- Job: wipe the pool floor just beside a suction slot, so that settled dirt is loosened and stays near the slot.
- Sits in a straight channel in the underside of a rigid plastic tray. The channel is 4 mm wide, 7 mm deep and 179.6 mm long at its roof, and opens by 0.5° a side toward the mouth.
- Datum is the channel's mouth; the pool floor lies 14 mm below it.
- The robot runs both ways and rocks by about 0.6° to one end or the other, on an axle 39 mm from the channel. That lifts or lowers the channel's mouth by 0.4 mm, so the wiping edge must give either way and add little drag.
- Must go in by hand without tools or glue, and not drop out.
- Chlorinated water with sand, 4 to 35 °C.
- 120,000 a year.

The section is the same from end to end, so I extrude it in TPE and cut it to 180 mm. That needs only a die, and the slight excess over the channel's length closes the ends.

Below the mouth is a blade 15 mm long, 1 mm more than the way to the floor. It tapers from 1.3 mm near the root to 0.6 mm at the tip, so it bends along nearly its whole height, and equally easily either way. A 14 mm blade would only just touch when the robot stands level, and would hang 0.4 mm clear when the robot rocks to the other end. The extra millimetre keeps it bearing on the floor, by 0.6 mm at the least and 1.4 mm at the most.

Above is a 7 mm head with three barbs on each side. Across the barbs it measures 4.8 mm against a channel 4 mm wide at its roof and slightly wider below, so each side is pressed in by 0.38 mm at the top barb and 0.35 mm at the lowest. The barbs slope on the way in and catch on the way out. The top narrows to 2.8 mm to find the channel, and a 4.2 mm shoulder lies at the mouth.

CAD program (FreeCAD, mm):

```python
"""Scraper. A soft profile along Z; its head points to +Y."""

import FreeCAD as App
import Part
from FreeCAD import Vector

TRAY_Z = 14
INLET_LENGTH = 180
SCRAPER_HEAD = 4
SCRAPER_DEPTH = 7
SCRAPER_BLADE = (1.3, 0.6)
SCRAPER_EXCESS = 1  # keeps the blade on the floor when the robot's rocking lifts the channel by 0.4


def scraper_section():
    """A thin blade that wipes the floor, under a head with three barbs, each 0.8 wider than the channel's roof."""
    head, (root, tip) = SCRAPER_HEAD / 2, SCRAPER_BLADE
    barbs = [point for k in range(3) for point in ((head - 0.2, 1 + 2 * k), (head + 0.4, 1.2 + 2 * k))]
    right = [(tip / 2, -TRAY_Z - SCRAPER_EXCESS), (root / 2, -1), (head + 0.1, 0), *barbs, (head - 0.6, SCRAPER_DEPTH)]
    return right + [(-x, y) for x, y in right[::-1]]


points = [Vector(x, y, -INLET_LENGTH / 2) for x, y in scraper_section()]
profile = Part.Face(Part.makePolygon(points + points[:1]))
scraper = profile.extrude(Vector(0, 0, INLET_LENGTH))

result = scraper
Part.show(result)
```
